- Gives access to the cable space at the back of a switchgear column, and lets cooling air through: in low, out high, without fans.
- Datum, seen from behind: column's middle, frame's rear face, floor.
- Frame opening: 560 wide, from 75 to 2125 high, between posts 20 wide.
- Hinges: upright 5 mm pins 281 left, 16 out from the frame, on brackets whose faces lie at 83.5 and 2122.5. A 1 mm washer on the upper one carries the door. It opens 120°.
- Two locks: barrels 22 across, 20 over flats, 255 right, at 222 and 1958. Their cams sit 48 behind the door's face and enter the post 23 inside the frame.
- An M6 earth stud is welded inside, 215 left, 1985 high.
- Room: 25 out from the frame; the next column starts 300 from the middle.
- IP20: no 12 mm finger may enter. Indoors, 35 °C.
- 500 a year.

Air and reach set this door: it must breathe, yet keep fingers out. It has two fields of 32 slots, 80 x 5, round heights of 330 and 1800. Warm air leaves at the top and draws cool air in below. Each field opens about 32 x 395 = 12,600 mm², and a 12 mm finger can't pass a 5 mm slot.

The leaf is 1.5 mm steel, folded to a pan 580 x 2044 x 25 and powder coated. The folded edges stiffen it and hide the hinge brackets.

It weighs about 15 kg. Two pins are enough, as they stand 2039 apart: 150 N x 281 / 2039 = 21 N sideways on each. Two lock holes, 1736 apart, let the long free edge be held near both ends.

The 5.2 pivot holes come within 2 of the bend, so they are drilled after folding; cut in the flat, they would be drawn out of round. The hinge side is cut back 3 to swing past the post.

The model, in CadQuery:

```python
"""Rear door."""

import cadquery as cq

SHEET = 1.5
LONG_BEND_R = 3
FRONT_W = 580
FRONT_D = 25
SKIN_Y = SHEET - FRONT_D  # inner face of the door's skin
REAR_DOOR_Z = (81, 2125)
PIVOT_IN = 9
PIVOT, PIVOT_HOLE = (PIVOT_IN - FRONT_W / 2, PIVOT_IN - FRONT_D), 5.2
LOCK_X = 255
LOCK_Z = 1958
LOW_LOCK_Z = 222


def block(x0, x1, y0, y1, z0, z1):
    return cq.Workplane("XY", origin=(x0, y0, z0)).box(x1 - x0, y1 - y0, z1 - z0, centered=False)


def channel(plane, a, b, face, edge, t, r):
    """Section of a channel from a to b outside; its web's outer face and its flanges' edge lie on the second axis."""
    bend = r + t
    return (
        plane.moveTo(a, edge)
        .lineTo(a, face + bend)
        .tangentArcPoint((bend, -bend))
        .lineTo(b - bend, face)
        .tangentArcPoint((bend, bend))
        .lineTo(b, edge)
        .lineTo(b - t, edge)
        .lineTo(b - t, face + bend)
        .tangentArcPoint((-r, -r))
        .lineTo(a + bend, face + t)
        .tangentArcPoint((-r, r))
        .lineTo(a + t, edge)
        .close()
    )


def pan(x0, x1, z0, z1, face, edge, t, r):
    """An upright sheet with its outer face at y = face and four flanges to y = edge; closed corners leave a seam of 0.2."""
    bend = r + t
    upright = channel(cq.Workplane("XY", origin=(0, 0, z0 + bend)), x0, x1, face, edge, t, r)
    across = channel(cq.Workplane("ZY", origin=(x1 - bend, 0, 0)), z0, z1, face, edge, t, r)
    body = upright.extrude(z1 - z0 - 2 * bend).union(across.extrude(x1 - x0 - 2 * bend))

    root = face + bend + t
    for x in (x0, x1 - t):
        body = body.union(block(x, x + t, root, edge, z0, z1))
    for z in (z0, z1 - t):
        body = body.union(block(x0 + t + 0.2, x1 - t - 0.2, root, edge, z, z + t))
    return body


def lock_holes(play, points):
    """The quarter-turn lock's barrel: 22 across, 20 over its flats."""
    skin = cq.Workplane("XZ", origin=(0, SKIN_Y, 0))
    barrels = skin.pushPoints(points).circle((22 + play) / 2).extrude(SHEET)
    flats = skin.pushPoints(points).rect(30, 20 + play).extrude(SHEET)
    return barrels.intersect(flats)


def door(low, high, locks, r=SHEET):
    """Hinged at -x on two pins; its flanges are cut back there to swing clear of the post."""
    return (
        pan(-FRONT_W / 2, FRONT_W / 2, low, high, -FRONT_D, 0, SHEET, r)
        .cut(block(-FRONT_W / 2, PIVOT[0] + 6, -3, 0, low, high))
        .cut(lock_holes(0.3, [(LOCK_X, z) for z in locks]))
    )


def with_pivot_holes(folded, low, high):
    pin = cq.Workplane("XY", origin=(0, 0, low)).moveTo(*PIVOT).circle(PIVOT_HOLE / 2).extrude(high - low)
    return folded.cut(pin)


def folded_rear_door():
    leaf = door(*REAR_DOOR_Z, [LOW_LOCK_Z, LOCK_Z], LONG_BEND_R)
    for middle in (330, 1800):
        vents = (
            cq.Workplane("XZ", origin=(0, SKIN_Y, middle))
            .rarray(100, 18, 4, 8)
            .slot2D(80, 5)
            .extrude(SHEET)
        )
        leaf = leaf.cut(vents)
    return leaf


result = with_pivot_holes(folded_rear_door(), *REAR_DOOR_Z)
```
